A drone rests its tail on a fin below the hull, and this part is the fin's backbone. It carries 390 N at rest; allow 1,200 N at touchdown. In side view the fin's leading edge runs from y 2617 at the floor to y 2219 at z 350, and its trailing edge from y 2816 to 2716. It is 20 mm thick at the foot and 35 at the top, inside thin skins, with a 6 mm sole beneath. Above it, hull frames at y 2300 to 2306 and 2520 to 2532 can be slotted from below, up to z 470 and 520; the hull's underside there is at z 388 and 408. The hull's skin has a 13 mm slot from y 2297.5 to 2534.5. A rudder 295 mm long and 105 mm deep, hinged 9 mm behind its nose, hangs in the trailing edge below z 350, with its servo just ahead of its top. It turns between two 3 mm hinge ribs, and the lower one stands on this part. We need 50 yearly, proof against wet grass.

The foot lies about 190 mm behind the rear frame, so a touchdown tries to lever the fin out of the hull. Two tall tongues resist that as a couple: one stands about 80 mm deep in the front frame, the other about 110 mm in the rear one, both bonded.

The core is 12 mm plywood, laser-cut and sealed. It meets the skins only where they close to 12 mm: within 20 mm of their leading edge, and at the foot about 60 mm short of their trailing edge. It stiffens them along those lines; between, they stand up to 10 mm clear of it. The heel behind the wood has only the skins over the sole, so a tail-low touchdown can buckle them before the wood bears. That misses the 1,200 N. Behind the wood's end at y 2752, skins and sole must rise, by 10 mm at the heel; touchdowns up to about 7 degrees tail-low then land under the wood. Until then look there after every hard one, and later after any steeper one. Beside the lowest hole about 63 mm of wood remains, so 1,200 N presses it with 1.6 MPa. The load stands about 90 mm behind the middle of that section, and this bending adds 5 MPa. A tail-low touchdown loads the wood's rear end, 64 mm behind the inner corner of the rudder's cut-out, and bends the 47 mm of wood below that corner with 18 MPa. Birch plywood bears over 20, so there is little to spare there.

Three 70 mm holes and one of 44 mm save weight along the middle of the plate. The trailing edge is cut back for the rudder, with a deeper notch at the top for its servo. Below the rudder the wood runs aft again as a ledge, as far as the skins leave room for it, so the ground load goes into the core and not into the rudder.

CAD program (CadQuery, mm):

```python
"""Fin core."""

import math
import cadquery as cq

BOND, SEAM = 0.1, 0.18  # glue lines: of cut pieces, and between two formed halves
FIN_WALL = 1.1
TRAILING_EDGE = 4  # two skins and their bond
BODY = [(0, 0, 488, 488), (30, 73, 428, 537), (100, 120, 396, 583), (200, 148, 382, 633), (400, 170, 373, 700), (700, 177, 367, 745),
        (1000, 169, 365, 753), (1400, 153, 363, 728), (1800, 137, 365, 684), (2200, 116, 381, 647), (2500, 90, 406, 624), (2735, 64, 430, 607)]
SURFACE_TAIL = 1.3
END_GAP = 1
LINK_PLATE = 3
NOTCH = -7
SERVO_OPENING = (-77, -18, -38, 14)
RUDDER = dict(hinge=(350, 295), chord=95)
FIN = [(0, 2617, 2816, 20), (90, 2553, 2790, 23), (175, 2473, 2766, 26), (280, 2343, 2736, 31), (350, 2219, 2716, 35), (440, 2030, 2690, 40)]
FIN_CORE, FIN_TONGUE, SOLE = 12, {7: 470, 8: 520}, 6  # the tongue's height in each of its two frames
FRAMES = [(150, 6, 445), (380, 6, 540), (600, 6, 540), (1146, 12, 412), (1562, 6, 452), (1844, 6, 452), (2040, 6, 440), (2300, 6, 490), (2520, 12, 545)]


def blend(rows, at):
    """The row at a value of the first column, on smooth curves that never overshoot the rows."""
    k = min(max(sum(r[0] <= at for r in rows) - 1, 0), len(rows) - 2)
    rate = lambda i, c: (rows[i + 1][c] - rows[i][c]) / (rows[i + 1][0] - rows[i][0])

    def slope(i, c):
        p, q = rate(max(i - 1, 0), c), rate(min(i, len(rows) - 2), c)
        return 2 * p * q / (p + q) if p * q > 0 else 0

    a, b = rows[k], rows[k + 1]
    h = b[0] - a[0]
    t = (at - a[0]) / h
    return [(1 + 2 * t) * (1 - t) ** 2 * a[c] + t * (1 - t) ** 2 * h * slope(k, c) + t * t * (3 - 2 * t) * b[c] + t * t * (t - 1) * h * slope(k + 1, c) for c in range(1, len(a))]


def steps(a, b, count):
    return [a + (b - a) * k / count for k in range(count + 1)]


def nosed(rows, y):
    """A station of a body with a round nose."""
    return blend([(math.sqrt(r[0] - rows[0][0]), *r[1:]) for r in rows], math.sqrt(max(y - rows[0][0], 0)))


def sunk(ring, at, wall):
    """The points of ring(at), moved into the body by wall, square to its surface."""
    here, ahead = ring(at), ring(at + 1e-3)
    n = len(here)
    middle, normals = sum(here, cq.Vector()) * (1 / n), []
    for k, p in enumerate(here):
        before, after = here[max(k - 1, 0)], here[min(k + 1, n - 1)]
        along = sum((d.normalized() for d in (p - before, after - p) if d.Length), cq.Vector())
        normals.append(along.cross(ahead[k] - p).normalized())
    inward = math.copysign(wall, sum(v.dot(middle - p) for v, p in zip(normals, here)))
    return [p + v * inward for p, v in zip(here, normals)]


def foil(u, thickness, edge=TRAILING_EDGE):
    """Height over the chord line at u of the chord: (underside, top)."""
    half = 5 * (thickness - 0.3 * edge) * (0.2969 * math.sqrt(u) - 0.126 * u - 0.3516 * u**2 + 0.2843 * u**3 - 0.1036 * u**4) + u * edge / 2
    return -half, half


ROUND_FOIL = [(1 - math.cos(k * math.pi / 36), k < 0) for k in range(-18, 19)]


def foil_wire(points):
    return cq.Wire.assembleEdges([
        cq.Edge.makeSpline(points, parameters=list(range(len(points)))),
        cq.Edge.makeLine(points[-1], points[0]),
    ])


def foil_points(ring, at, wall):
    """The points of the room inside an aerofoil, which ends ahead of the trailing edge."""
    points = sunk(ring, at, wall)
    for end, near in ((0, 1), (-1, -2)):
        points[end] = points[end] + (points[near] - points[end]).normalized() * (1.15 * wall)
    return points


def fin_ring(z):
    nose, tail, thickness = blend(FIN, z)
    return [cq.Vector(foil(u, thickness)[top], nose + u * (tail - nose), z) for u, top in ROUND_FOIL]


def fin(wall):
    heights = steps(-10 - wall, 435 + wall, 28)
    rings = [foil_points(fin_ring, z, wall) for z in heights]
    for k in (0, -1):
        rings[k] = [cq.Vector(p.x, p.y, heights[k]) for p in rings[k]]
    return cq.Solid.makeLoft([foil_wire(ring) for ring in rings])


def reach(solid, x, z):
    """Where a line along y enters and leaves a solid."""
    line = cq.Edge.makeLine(cq.Vector(x, 0, z), cq.Vector(x, 4000, z))
    ends = sorted(v.Y for v in line.intersect(solid).Vertices())
    return ends[0], ends[-1]


def frame_back(k):
    return FRAMES[k][0] + FRAMES[k][1]


def through_frames_of(k):
    """A tenon's reach in y: through the frames at both ends of a bay."""
    return FRAMES[k][0], frame_back(k + 1)


def hinge_frame(wing):
    x0, length = wing["hinge"]
    top, foot = (cq.Vector(0, blend(FIN, z)[1], z) for z in (x0, x0 - length))
    aft = cq.Vector(1, 0, 0).cross(foot - top).normalized()
    origin = top - cq.Vector(0, (wing["chord"] + SURFACE_TAIL + 1) / aft.y, 0)
    return cq.Plane(origin=origin, xDir=aft, normal=foot - top)


def surface_span(wing):
    """Between the two hinge ribs."""
    return wing["hinge"][1] + 2 * (LINK_PLATE + END_GAP)


def beside_rudder(*corners):
    """Points (x, z) of the rudder's hinge frame, in the aircraft's middle plane."""
    return [hinge_frame(RUDDER).toWorldCoords((x, 0, z)) for x, z in corners]


room = fin(FIN_WALL + SEAM)
heights, (front, back) = steps(SOLE, 365, 30), through_frames_of(7)
ends = [reach(room, FIN_CORE / 2, z) for z in heights]
nose, tail = [(a, z) for (a, _), z in zip(ends, heights)], [(b, z) for (_, b), z in zip(ends, heights)]
root = [(y, nosed(BODY, y)[1] - 1) for y in (tail[-1][0] - 30, back, front, nose[-1][0])]

core = (
    cq.Workplane("YZ")
    .spline(tail)
    .polyline([tail[-1], root[0], root[1], (back, FIN_TONGUE[8]), (back - 30, FIN_TONGUE[8]), (back - 110, 420), (front + 50, 420),
               (front + 20, FIN_TONGUE[7]), (front, FIN_TONGUE[7]), root[2], root[3], nose[-1]])
    .spline(nose[::-1])
    .close()
)
for y, z, d in ((2370, 335, 70), (2470, 285, 70), (2565, 180, 70), (2625, 85, 44)):
    core = core.moveTo(y, z).circle(d / 2)
core = core.extrude(FIN_CORE / 2, both=True)

x0, _, _, z1 = SERVO_OPENING  # room for the rudder and its servo; the lower hinge rib stands on the ledge
ledge = surface_span(RUDDER) + LINK_PLATE + BOND
bay = [(p.y, p.z) for p in beside_rudder((x0, -8), (x0, z1), (NOTCH - 4, z1), (NOTCH - 4, ledge), (200, ledge))]
core = core.cut(
    cq.Workplane("YZ")
    .polyline([*bay, (bay[-1][0], 440), (bay[0][0], 440)])
    .close()
    .extrude(FIN_CORE, both=True)
)

result = core
```
